This window covers the top of a table-top control box. It must hide the electronics, let a lit digit of 39 × 64 mm show through, and guide a finger to three touch keys. It lies in a recess whose floor measures 146 × 79 mm with 22.5 mm corner radii, and it may not stand above the rim, 1.5 mm over that floor. With the datum at the middle of the floor, the digit is centred at 0, 0 and the keys at x = 53 mm, y = 21, 0 and −21 mm. Under each key an 8 mm sensing spring touches the window through an 8.8 mm hole in the floor. It is used indoors and wiped clean, and 50,000 are needed a year.

Smoked acrylic passes the light of the digit and hides what is dark behind it. It is injection moulded in a polished tool, because the key marks are then formed with the sheet. The outline is 145.4 × 78.4 mm, which leaves 0.3 mm of play a side in the recess. At 1.5 mm thick the face ends level with the rim.

Each key is a well 0.4 mm deep with a 45° edge, which a finger can find without looking. The outer two are round, 14.5 mm across. The middle one is a rounded rectangle of 15.5 × 14 mm, so that it can be told apart by touch. At the wells 1.1 mm of acrylic remains between finger and spring, and the floor supports it all round the 8.8 mm holes. The underside stays flat for bonding and for the springs.

The model, in build123d:

```python
"""Lens. Smoked acrylic, with a shallow well for the finger at each of the three touch keys."""

from build123d import *

BOX_L = 157
BOX_W = 90
BOX_R = 28
RIM_W = 5.5
LENS_T = 1.5
CASE_PLAY = 0.3  # a side, between the lens and its recess
KEY_X, KEY_PITCH, KEY_D, KEY_DEEP = 53, 21, 14.5, 0.4
KEYS = [(KEY_X, k * KEY_PITCH) for k in (1, 0, -1)]


def box_outline(inset):
    with BuildSketch() as outline:
        RectangleRounded(BOX_L - 2 * inset, BOX_W - 2 * inset, BOX_R - inset)
    return outline.sketch


with BuildPart() as lens:
    with BuildSketch():
        add(box_outline(RIM_W + CASE_PLAY))
    extrude(amount=LENS_T)
    with BuildSketch(Plane.XY.offset(LENS_T)):
        with Locations(KEYS[0], KEYS[2]):
            Circle(KEY_D / 2)
        with Locations(KEYS[1]):
            RectangleRounded(KEY_D + 1, KEY_D - 0.5, 4.5)
    extrude(amount=-KEY_DEEP, taper=45, mode=Mode.SUBTRACT)

result = lens.part
```
